Eight of these contacts connect a plug-in relay to its octal socket, which accepts a diameter of 2.36 ±0.05 mm over a length of 10 mm. Measured from the plug's outer face, each sits in a plastic floor 3 mm thick, with a 2.45 mm hole and a counterbore 3.2 mm wide and 1.2 mm deep on the outside, and must stand about 10 N of push or pull. It carries up to 10 A at 230 V from a copper lead of up to 1.3 mm² that can be joined only from outside, once the floor has closed the housing; 160,000 are needed a year.

Since the lead can be reached only from outside, the pin is a tube: the lead passes through and is soldered at the tip. Brass tube of 2.38 x 0.3 mm falls within the socket's tolerance and needs only sawing, turning of the tip, tumbling and nickel plating. Its 1.78 mm bore takes the 1.3 mm² conductor. The wall has 1.96 mm² of section, so 10 A is 5.1 A/mm² without counting the copper inside.

One stroke in the floor forms the rest. A bead 3 mm across and 0.6 mm thick bears on the counterbore's shoulder against push, and ends 0.6 mm below the plug's face. The tail is flared to 3 mm inside, against pull. Either ring bears on about 2.4 mm², so 10 N is 4 MPa on the plastic. The tip is pointed by 0.2 mm over 0.6 mm to find the socket. The point is turned before plating, not pressed: pressing would close the bore to 1.38 mm there, and a stranded 1.3 mm² conductor is about 1.5 mm across.

The part in OpenSCAD (millimetres):

```openscad
// Plug pin. A tube: its lead passes through and is soldered at the tip. Z = 0 is the plug's face; the tail is flared over the inside of the base.

$fn = 96;

BOSS_FLOOR = 3;
PIN_D = 2.38;
PIN_L = 10;
PIN_WALL = 0.3;
COLLAR_D = 3;
COLLAR_T = 0.6;
FLARE_D = 3;
FLARE_T = 0.3;
COLLAR_SEAT = 1.2;
TIP_IN = 0.2;  // tip chamfer, across the end
TIP_L = 0.6;   // tip chamfer, along the pin
eps = 0.01;

module pin() {
    difference() {
        union() {
            translate([0, 0, -BOSS_FLOOR])
                cylinder(d = PIN_D, h = BOSS_FLOOR + PIN_L - TIP_L);
            translate([0, 0, PIN_L - TIP_L])
                cylinder(r1 = PIN_D / 2, r2 = PIN_D / 2 - TIP_IN, h = TIP_L);
            translate([0, 0, -COLLAR_SEAT])
                cylinder(d = COLLAR_D, h = COLLAR_T);
            translate([0, 0, -BOSS_FLOOR - FLARE_T])
                cylinder(d = FLARE_D, h = FLARE_T);
        }
        translate([0, 0, -BOSS_FLOOR - FLARE_T - eps])
            cylinder(r = PIN_D / 2 - PIN_WALL, h = BOSS_FLOOR + FLARE_T + PIN_L + 2 * eps);
    }
}

pin();
```
